This piece joins the top of a wheelchair's left frame beam to the pivot of the arm that lifts the patient. Datum: the pivot axis, seen from the side.

- The beam is a tube with a 61 × 21 mm bore. Its mouth is centred 21 mm forward of the pivot and 193 mm below it; the tube runs down and back from there at 38°.
- A leg is screwed on through the tube's inner wall: four M6, 45 and 75 mm down from the mouth and 19 mm either side of centre, with two 6 mm dowels 60 mm down, 20.5 mm either side.
- An M8 screw clamps the arm's bearing sleeve at the pivot. The arm's inner face lies 21 mm outboard of the tube's inner wall.
- Two hardened 10 mm pins stand 30 mm either side of the pivot, on a line at 79.5° to level.
- Loads: 0.5 kN at the pivot, and a couple of 190 N m through the pins.
- On the opposite hand, a cable with a 10 mm plug must pass from tube to arm; keep both hands alike.
- 300 a year.

The couple through the pins sets the shape: a deep, flat piece that runs from the tube's bore up to the pivot. It is milled from 20 mm 6061-T6 plate, which leaves 1 mm of the bore's width free.

The lower end is a tongue 60.4 mm deep, split into two prongs 13 mm thick. That gives the M6 screws just over two diameters of thread. The cable runs between the prongs, then through a 12 mm bore into the lowest window.

Three windows lighten the neck. Beside the middle one, two posts 7 to 8 mm wide remain, about 54 mm apart. The couple puts 190 / 0.054 = 3.5 kN in each, or about 24 MPa. The load at the pivot, when it acts square to the neck, adds 0.5 × 120 = 60 N m at the window's middle, or 8 MPa. It also bends each post between the window's ends: 250 N × 24.5 mm on a section of 20 × 7.3² / 6 = 178 mm³, or 34 MPa. That makes about 66 MPa in all, and 6061-T6 yields at 240 or more.

Under the arm's head, pockets leave a 3 mm floor, while the metal round the pivot and both pins keeps its full 20 mm. The pins are pressed into reamed holes, chamfered on both faces.

The part in build123d (millimetres):

```python
"""Left knee. x runs forward and y up from the floor under the rear axle, so the pivot's axis is at (516, 740).
The finished part's inner face is z = 0, and its outer face, toward the arm, is z = -20."""

import math
from build123d import *

def polar(point, length, angle):
    return point[0] + length * math.cos(math.radians(angle)), point[1] + length * math.sin(math.radians(angle))


def spot(frame, u=0.0, v=0.0):
    """A point of a frame, in the side view."""
    return polar(polar(frame[0], u, frame[1]), v, frame[1] + 90)


def grid(centre, du, dv):
    return [(centre[0] + i * du / 2, centre[1] + j * dv / 2) for i in (-1, 1) for j in (-1, 1)]


TIGHT = 0.02
LEAD_IN = 0.5
TYRE_D = 254
AXLE = (0, TYRE_D / 2)
BEAM = (AXLE, 38)
BEAM_TO = 682
BEAM_DEPTH = 65
BEAM_WALL = 2
BLOCK = 20
TONGUE_DEPTH = BEAM_DEPTH - 2 * BEAM_WALL - 0.6
LEG_AT, BRACKET_AT = 622, 134
LEG_SCREWS = grid((LEG_AT, 0), 30, 38)
FRAME_DOWEL = (6, 24)
LEG_DOWELS, BRACKET_DOWELS = ([(u, k * 20.5) for k in (-1, 1)] for u in (LEG_AT, BRACKET_AT))
KNEE_BORE, KNEE_FLOOR, PRONG = 12, 3, 13
LIFT_PIVOT = (516, 740)
LIFT_LOW = -17
LIFT_HIGH = 38
LEVEL_RADIUS = 30
LEVEL_PIN = (10, 40)
LEVEL_ANGLE = 90 - (LIFT_LOW + LIFT_HIGH) / 2
UP, DOWN = (0, 0, 1), (0, 0, -1)
CUT = Mode.SUBTRACT


def outline(*corners):
    """A face through corners (x, y) or (x, y, radius)."""
    points, ends = [Vector(*c[:2]) for c in corners], []
    for k, corner in enumerate(corners):
        here, radius = points[k], corner[2] if len(corner) > 2 else 0
        back, on = (points[k - 1] - here).normalized(), (points[(k + 1) % len(points)] - here).normalized()
        half = math.radians(back.get_angle(on)) / 2
        reach = radius / math.tan(half)
        ends.append((here + back * reach, here + (back + on).normalized() * radius * (1 / math.sin(half) - 1) if radius else None, here + on * reach))
    edges = []
    for k, (start, middle, end) in enumerate(ends):
        if middle is not None:
            edges.append(Edge.make_three_point_arc(start, middle, end))
        if (ends[(k + 1) % len(ends)][0] - end).length > 1e-4:
            edges.append(Edge.make_line(end, ends[(k + 1) % len(ends)][0]))
    return Face(Wire(edges))


def disc(d, at=(0, 0)):
    return Face(Wire.make_circle(d / 2, Plane((*at, 0))))


def oblong(length, width, radius=0, at=(0, 0), angle=0):
    return outline(*[(*spot((at, angle), i * length / 2, j * width / 2), radius) for i, j in ((-1, -1), (1, -1), (1, 1), (-1, 1))])


def raise_(face, low, high, mode=Mode.ADD, plane=Plane.XY):
    """Extrudes a sketch from one height of a plane to another."""
    extrude(plane.offset(low) * face, amount=high - low, dir=plane.z_dir, mode=mode)


def through(d, *spots):
    with Locations(*spots):
        Hole(d / 2)


def lead_in(at, along, d):
    add(Solid.make_cone(d / 2 + 2 * LEAD_IN, d / 2 - LEAD_IN, 3 * LEAD_IN, Plane(at, z_dir=along).offset(-LEAD_IN)), mode=CUT)


def reamed(d, thickness, *spots):
    """Reamed holes through a plate, chamfered on both faces."""
    through(d, *spots)
    for at in spots:
        lead_in((*at, 0), UP, d)
        lead_in((*at, thickness), DOWN, d)


def bore(at, along, d, depth, start=0.0):
    add(Solid.make_cylinder(d / 2, depth - start, Plane(at, z_dir=along).offset(start)), mode=CUT)


def make_knee():
    """The right one; z = 0 is its inner face. Its tongue lies in the beam; the cable passes between the tongue's prongs into the lowest window."""
    half, end, post = TONGUE_DEPTH / 2, LEG_SCREWS[0][0] - 9, (LIFT_PIVOT, 11)
    with BuildPart() as knee:
        tongue = [(*spot(BEAM, u, v), r) for u, v, r in [(BEAM_TO, BEAM_DEPTH / 2, 0), (BEAM_TO, half, 0), (end, half, 2), (end, 11, 2), (BEAM_TO - 6, 11, 8), (BEAM_TO - 6, -11, 8),
                                                        (end, -11, 2), (end, -half, 2), (BEAM_TO, -half, 0), (BEAM_TO, -BEAM_DEPTH / 2, 0)]]
        shape = outline(*tongue, (590, 546, 36), (*spot(post, 28, 40), 17), (*spot(post, -28, 40), 17), (519.5, 578, 5))
        windows = [outline((526, 579, 5), (559, 532, 5), (580, 550, 24), (571, 592, 5), (524, 587, 4.2)), outline((523, 596, 6), (569, 602, 6), (559, 650, 6), (514, 645, 6)),
                   outline((512, 655, 6), (557, 660, 6), (549, 699, 6), (504, 692, 6))]
        reliefs = [disc(9, spot(BEAM, BEAM_TO - 4.5, v)) for v in (-half, half)]
        raise_(shape - windows - reliefs, 0, BLOCK)
        raise_(oblong(60, BEAM_DEPTH, 0, spot(BEAM, end + 29), BEAM[1]), PRONG, BLOCK, CUT)
        for corners in ([(-23, -18), (-13, -18), (-13, 4), (-4, 20), (-1, 35), (-23, 35)], [(23, 14), (13, 14), (13, -4), (4, -20), (1, -35), (23, -35)]):  # under the arm's head
            raise_(outline(*[(*spot(post, *c), 4.5) for c in corners]), KNEE_FLOOR, BLOCK, CUT)
        through(6, *[spot(BEAM, *at) for at in LEG_SCREWS])
        through(FRAME_DOWEL[0] - TIGHT, *[spot(BEAM, *at) for at in LEG_DOWELS])
        reamed(LEVEL_PIN[0] - TIGHT, BLOCK, *level_pins(LIFT_PIVOT))
        through(8, LIFT_PIVOT)
        bore((*spot(BEAM, BEAM_TO - 10), BLOCK / 2), (*polar((0, 0), 1, BEAM[1]), 0), KNEE_BORE, 24)
    return knee.part


def level_pins(centre, tilt=0):
    return [polar(centre, r, LEVEL_ANGLE - tilt) for r in (LEVEL_RADIUS, -LEVEL_RADIUS)]


result = mirror(make_knee(), Plane.XY)
```
